- Stiffening ring inside the round casing of a tilting kettle, between the casing and the bowl.
- Datum: the kettle's axis and the lower edges of the two trunnion pads. The ring's top meets those edges.
- The casing's inside radius is 533.5 mm; the ring touches it all round.
- The pads are 9.5 mm thick, lie on the casing's inside and span 20° each. They sit at the left and right, 14.4° forward of the sideways line.
- Thin splash guards of 505 mm outside radius stand on the ring and hang from it.
- The bowl's outside reaches a radius of 395 mm at this height.
- Load: about 3 kN radially at each pad, when the tilt drive pushes at its peak.
- Damp and warm.
- 120 a year.

Two radial forces try to squeeze the ring oval. For 3 kN at a radius of 514 mm the bending moment is about 0.318 x 3,000 x 514 = 490 N·m.

Square tube of 38.1 x 2.5 has a section modulus of 3,760 mm³, so it works at about 130 MPa; 304 yields at 190. A tube of 25.4 x 1.5 would see some 510 MPa and fold.

The tube is rolled to a hoop and its ends are welded. A square section suits the neighbours better than a round one: its outer side lies on the casing, and its flat top gives the pads and guards an edge to be welded to.

Its inner radius of 495.4 mm leaves 100 mm to the bowl and puts the guards' 505 mm well over the tube.

The model, in CadQuery:

```python
"""Hoop, about the kettle's axis: z = 0 is its underside, and the pads' lower edges lie at its top, z = 38.1."""

import cadquery as cq

SKIN = 1.52
POST = 38.1
POST_WALL = 2.5
TUBE_R = 4
CASING_R = 535
CASING_IN = CASING_R - SKIN


def square_ring(size, r):
    """A solid ring of square section with rounded corners, about the z axis."""
    middle = CASING_IN - POST / 2
    section = cq.Sketch().rect(size, size).vertices().fillet(r)
    return (
        cq.Workplane("XZ", origin=(middle, 0, POST / 2))
        .placeSketch(section)
        .revolve(360, (-middle, 0, 0), (-middle, 1, 0))
    )


hoop = square_ring(POST, TUBE_R).cut(square_ring(POST - 2 * POST_WALL, TUBE_R - POST_WALL))

result = hoop
```
